Please design the bulkhead between a drone's tail spar block and its electronics bay; rear face at x 232 mm, y from the middle, z up from the side edge.

The shells around it are 1.1 mm thick, 84 wide at z 0, with the keel at z -35. Joining strips lie behind the side edges, 4 mm above and below, their backs 2.4 mm under the outer surface. Low on each flank, below z -16.5 and more than 15 mm out, a vent panel's back stands 3.8 mm under that surface instead.

The spar block butts against it from behind: 40 wide, z -24 to -14.5, with tenons 4 mm square and 3 long at y ±18 and 2.2 mm tapping screws at y ±12, all at z -19.5. From the front comes an equipment tray's tab, 12 wide and 2 thick, centred at z -25. Leads from the spar block's sockets cross forward into the bay, within 20 mm of the middle and above z -6. Overhead is a hatch opening, whose ledge lies above z 14. A hard tail-first landing drives the block forward with about 200 N. Yearly: 150.

The landing load arrives low, through the spar block, while the leads and the hatch need the top open. That makes a U: a deep sill with two side arms. I laser-cut it from 3 mm aircraft plywood, as it is flat and bonded along its edge.

The sill is solid from z -14.5 down to the keel, about 19 mm, so the block's whole end bears on it. Tenon slots of 4.2 mm and screw holes of 2.5 mm hold the block, and a slot of 12.2 x 2.2 mm takes the tray's tab.

Between the arms 58 mm is free. They end at z 12.5, under the hatch's ledge, and taper there to about 2.5 mm. That is thin, but they only tie the shells together. The edge steps in behind the vent panels with 0.1 mm for glue and is notched for the joining strips. A small notch at the keel lets water past.

CAD program (build123d, mm):

```python
"""Rear bay frame, drawn flat as it is cut: x here is the brief's y, y is its z, and z runs forward from the rear face (the brief's x 232).
The neck and nose frames named below are other bulkheads; the neck's own features are switched off here."""

from functools import cache
from build123d import *

LEFT, RIGHT = 1, -1
UPPER, WHOLE, LOWER = 1, 0, -1
BODY = (42, 0, 29.5, 17.5, 25, 19.5, 26.5, -35)
AFT_ROWS = [(0, 4, 3.5, 3, 5.5, 2.5, 6, 7, -1), (92, *BODY), (420, *BODY)]
FORE_ROWS = [
    (420, *BODY),
    (450, *BODY),
    (480, 42, 0.5, 29.5, 18.5, 25, 20.5, 28, -33.5),
    (510, 42, 4.5, 29.5, 23, 25, 25.5, 34, -28),
    (540, 42, 14, 29.5, 32, 25, 34.5, 43.5, -19),
    (570, 42, 25, 29.5, 42, 25, 44.5, 53.5, -9.5),
    (600, 42, 34, 30, 51.5, 25.5, 54, 63.5, -1.5),
    (630, 42, 39.5, 31, 59.5, 26.5, 62, 72.5, 2.5),
    (660, 42, 43.5, 32, 65.5, 27.5, 68, 79.5, 3.5),
    (690, 42, 45.5, 33, 68.5, 28, 71.5, 84.5, 2.5),
    (720, 42, 44.5, 33.5, 68.5, 28.5, 71.5, 86.5, 1),
    (750, 40.5, 41, 33.5, 64.5, 27.5, 68.5, 85, 0),
    (780, 37, 37.5, 31.5, 58.5, 25, 63, 79.5, 0),
    (810, 31, 34, 26.5, 52, 20.5, 56.5, 71, 2),
    (840, 23, 31, 19.5, 44.5, 15, 48, 59.5, 5.5),
    (870, 13, 28, 11, 36, 8, 37.5, 44.5, 12.5),
    (895, 3.5, 25, 3, 27, 2, 27.5, 29, 21.5),
]
BELLY = ((0.82, 0.7), (0.75, 1.25))  # control points of the belly, as parts of its half width and depth
CROWN = 0.6  # the same for the crown
SKIN = 1.1
GLUE_LINE = 0.18
BOND = SKIN + GLUE_LINE  # depth under the outer face of all that is bonded to the skin
LINER = 2.4  # depth of the back of the seam strips and coamings
SEAM_LAP = 4  # a seam strip laps each shell so far
VENT_BACK = 3.8
VENT_FLANGE = (147, 294, 15, -16.5)  # from x, to x, outboard of y, below z
FRAME_T, PLATE_T = 3, 2
LIMBER, KEEL_PLAY, KEEL_PLAY_TOP = 1.5, 0.15, 10  # radius of a notch that lets water run past; more room for glue where the formed belly is thickest, up to so far under the side edge
NECK_FRAME_X = 446
FRAME_SILL, BAY_FRAME_TOP = -14.5, 12.5
FRAME_WINDOW = 29
WINDOW_R = 4
BATTERY_LEAD, COMB_Z, COMB_W, COMB_GRIP, COMB_THROAT = 5.5, 11, 22, 0.2, 4.2  # the 10 AWG battery leads are pressed into a comb in the neck frame, which relieves their solder
TAB, TAB_PLAY = 12, 0.1
LONGERON_Y = 24  # inner face
LONGERON_TABS = (0, 28)  # heights of the tabs in the neck and nose frames
AVIONICS_TRAY_Z = -26
TRAY_R = 2
JOINER_SCREW_Y, JOINER_SCREW_Z = 12, -19.5
TENON = 4
TENON_Y = 18
TAP_CLEAR = 2.5
EC5_PINS = 10.5
FAR = 200  # reach of a cut that goes right through


def hull_outline(row, depth=0, half=WHOLE, lip=0):
    """The fuselage's section at that depth under the outer face. A half ends at the side edge, or lip beyond it."""
    _, w, z, shoulder_w, shoulder_z, foot_w, foot_z, top, keel = row
    across, up = 1 - 1.15 * depth / w, 1 - depth / (top - z)
    w, down = w * across, z - keel - depth
    shoulder, foot = (shoulder_w * across, z + (shoulder_z - z) * up), (foot_w * across, z + (foot_z - z) * up)
    crown = (foot[0] * CROWN, foot[1] + (top - depth - foot[1]) * 4 / 3)
    belly = [(w, z), *((w * a, z - down * b) for a, b in BELLY)]
    flip = lambda points: [(-y, h) for y, h in reversed(points)]
    with BuildSketch() as sketch:
        with BuildLine():
            if half != LOWER:
                Polyline((w, z), shoulder, foot)
                Bezier(foot, crown, *flip([foot, crown]))
                Polyline(*flip([(w, z), shoulder, foot]))
            if half != UPPER:
                Bezier(*belly, *flip(belly))
            if half != WHOLE:
                rim = [(w, z), (w + lip / 5, z - half * lip)] if lip else [(w, z)]
                Polyline(*rim, *flip(rim))
        make_face()
    return sketch.sketch


@cache
def hull(depth=0, half=WHOLE, lip=0):
    """All that lies deeper than depth in the fuselage."""
    sections = lambda rows: [Plane.YZ.offset(row[0]) * hull_outline(row, depth, half, lip) for row in rows]
    with BuildPart() as body:
        loft(sections(FORE_ROWS))
        loft(sections(AFT_ROWS), ruled=True)
    return body.part


def hull_section(depth, x):
    plane = Plane.YZ.offset(x)
    return plane.to_local_coords(section(hull(depth), plane).face())


def frame_blank(outline, liner):
    """A frame's outline, notched to carry the seam strips at their height, and at the keel."""
    side_edge = outline.vertices().sort_by(Axis.X)[-1].Y
    with BuildSketch() as laps:
        with Locations((0, side_edge)):
            Rectangle(FAR, 2 * (SEAM_LAP + TAB_PLAY))
        add(liner, mode=Mode.SUBTRACT)
    with BuildSketch() as belly:
        with Locations((0, side_edge - KEEL_PLAY_TOP)):
            Rectangle(FAR, FAR, align=(Align.CENTER, Align.MAX))
        add(Pos(0, KEEL_PLAY) * outline, mode=Mode.SUBTRACT)
    with BuildSketch() as blank:
        add(outline)
        add(belly.sketch, mode=Mode.SUBTRACT)
        add(laps.sketch, mode=Mode.SUBTRACT)
        with Locations((0, outline.bounding_box().min.Y)):
            Circle(LIMBER, mode=Mode.SUBTRACT)
    return blank.sketch


SIDES = (LEFT, RIGHT)
window = FRAME_WINDOW
top = FAR
tray = True
neck = False
vents = True

body = (0, *BODY)
outline = hull_section(BOND, NECK_FRAME_X + FRAME_T / 2) if neck else hull_outline(body, BOND)
with BuildSketch() as vent_room:  # the frame is bonded to the backs of the vents, as it is to the skin above and below them
    with Locations(*[(side * (VENT_FLANGE[2] - 0.5 + FAR / 2), VENT_FLANGE[3] + 0.5) for side in SIDES]):
        Rectangle(FAR, FAR, align=(Align.CENTER, Align.MAX))
    add(hull_outline(body, VENT_BACK + TAB_PLAY), mode=Mode.SUBTRACT)
with BuildPart() as frame:
    with BuildSketch():
        add(frame_blank(outline, hull_outline(body, LINER + TAB_PLAY)))
        with Locations((0, FRAME_SILL)):
            RectangleRounded(2 * window, top - FRAME_SILL, WINDOW_R, align=(Align.CENTER, Align.MIN), mode=Mode.SUBTRACT)
        with Locations((JOINER_SCREW_Y, JOINER_SCREW_Z), (-JOINER_SCREW_Y, JOINER_SCREW_Z)):
            Circle(TAP_CLEAR / 2, mode=Mode.SUBTRACT)
        with Locations((TENON_Y, JOINER_SCREW_Z), (-TENON_Y, JOINER_SCREW_Z)):
            Rectangle(TENON + 2 * TAB_PLAY, TENON + 2 * TAB_PLAY, mode=Mode.SUBTRACT)
        if tray:  # open above, under the hatch
            with Locations((0, BAY_FRAME_TOP)):
                Rectangle(FAR, FAR, align=(Align.CENTER, Align.MIN), mode=Mode.SUBTRACT)
            with Locations((0, AVIONICS_TRAY_Z + PLATE_T / 2)):
                Rectangle(TAB + 2 * TAB_PLAY, PLATE_T + 2 * TAB_PLAY, mode=Mode.SUBTRACT)
        if neck:
            with Locations((0, COMB_Z - BATTERY_LEAD)):
                RectangleRounded(COMB_W, top - COMB_Z + BATTERY_LEAD + TRAY_R, TRAY_R, align=(Align.CENTER, Align.MIN))
            with Locations((EC5_PINS / 2, COMB_Z), (-EC5_PINS / 2, COMB_Z)):
                Circle((BATTERY_LEAD - COMB_GRIP) / 2, mode=Mode.SUBTRACT)
                Rectangle(COMB_THROAT, 2 * BATTERY_LEAD, align=(Align.CENTER, Align.MAX), mode=Mode.SUBTRACT)
            with Locations(*[(side * (LONGERON_Y + PLATE_T / 2), LONGERON_TABS[0]) for side in (LEFT, RIGHT)]):
                Rectangle(PLATE_T + 2 * TAB_PLAY, TAB + 2 * TAB_PLAY, mode=Mode.SUBTRACT)
        if vents:
            add(vent_room.sketch, mode=Mode.SUBTRACT)
    extrude(amount=FRAME_T, dir=(0, 0, 1))

result = frame.part
```
